Job: carry the rear end of a small quadcopter on the ground and take the wear there, so that the main deck doesn't.

The deck is flat underneath and 3 mm thick. Two M3 x 12 button screws pass up through it, 15 mm apart across the craft, into posts with 7.5 mm of thread. Measured from the line between those screws, the deck ends about 6 mm to the rear, and has a notch on the centre line that comes forward to about that line. Other screw heads under the deck stand 1.65 mm proud and must not touch the floor. Handling puts about 5 N on it. Yearly need: 3,000, and technicians will swap it when worn.

With two screws only 15 mm apart, the piece can be a small solid plate, about 27 mm across the craft and 11 mm along it. There is too little area for a lightening window to be worth cutting.

It is routed from 2.5 mm phenolic laminate. That is more than the 1.65 mm heads it protects, and it leaves about 6.7 mm of each 12 mm screw in the post. The rear edge is forked like the deck's, with a notch on the centre line. About 5 mm of material remains ahead of the notch to tie the two sides together.

The holes are 3.2 mm for M3. The lower edge has a 0.4 mm chamfer, since a sharp laminate edge would catch on carpet and start to split.

Both holes are countersunk from below, at 90° and 7.2 mm across. In plain holes the heads of the two button screws would stand 1.65 mm below the skid and touch a hard floor first, so they would take the wear, and a worn socket would hinder the swap. The frame's designer is therefore asked to change these two screws to countersunk M3 x 12 (ISO 10642). Their heads, at most 6.72 mm across, lie at least 0.24 mm below the face of a new skid; once it has worn level with them, it is due for a swap.

The cone is 2 mm deep, which leaves 0.5 mm of straight hole above it. It goes no wider, since only 0.4 mm of flat face remains between it and the chamfer of the front edge. The screws' 12 mm includes the head, so 12 + 0.24 - 2.5 - 3 = 6.7 mm reaches into the posts' 7.5 mm of thread.

The part in FreeCAD (millimetres):

```python
"""Tail skid, drawn upside down.

x runs toward the nose from the craft's centre, which is 60.9 mm ahead of the line between the screws.
"""

import math

import FreeCAD as App
import Part
from FreeCAD import Vector

SKID_T = 2.5
EDGE_CHAMFER = 0.4
M3_CLEAR = 3.2
SINK_D = 7.2  # at 90°, takes a countersunk M3 head 0.24 mm below the face
REAR_POST = (-60.9, 7.5)
TAIL_SKID_HALF = [(-61, 2, 2), (-67.3, 6, 2), (-63.3, 13.7, 3.5), (-57, 13.7, 2.5), (-55.8, 0, 60)]


def mirrored(points):
    """Each point, and its twin on the right side."""
    return [(x, side * y) for x, y in points for side in (1, -1)]


def whole(half):
    """Both sides of a symmetric outline."""
    return half + [(x, -y, r) for x, y, r in reversed(half) if y]


def profile(corners):
    """The face within rounded corners."""
    points = [Vector(x, y, 0) for x, y, r in corners]
    arcs = []
    for i, (x, y, r) in enumerate(corners):
        p = points[i]
        to_last = (points[i - 1] - p).normalize()
        to_next = (points[(i + 1) % len(points)] - p).normalize()
        half_angle = to_last.getAngle(to_next) / 2
        reach = r / math.tan(half_angle)
        middle = p + (to_last + to_next).normalize() * (r / math.sin(half_angle) - r)
        arcs.append(Part.Arc(p + to_last * reach, middle, p + to_next * reach))
    edges = []
    for i, arc in enumerate(arcs):
        following = arcs[(i + 1) % len(arcs)]
        edges.append(arc.toShape())
        edges.append(Part.LineSegment(arc.EndPoint, following.StartPoint).toShape())
    return Part.Face(Part.Wire(edges))


skid = profile(whole(TAIL_SKID_HALF)).extrude(Vector(0, 0, SKID_T))
# this face is the underside
skid = skid.makeChamfer(EDGE_CHAMFER, [e for e in skid.Edges if e.BoundBox.ZMin > SKID_T - 0.01])

sink_depth = (SINK_D - M3_CLEAR) / 2
for x, y in mirrored([REAR_POST]):
    skid = skid.cut(Part.makeCylinder(M3_CLEAR / 2, SKID_T + 2, Vector(x, y, -1)))
    skid = skid.cut(Part.makeCone(M3_CLEAR / 2, SINK_D / 2, sink_depth, Vector(x, y, SKID_T - sink_depth)))

result = skid
Part.show(result)
```
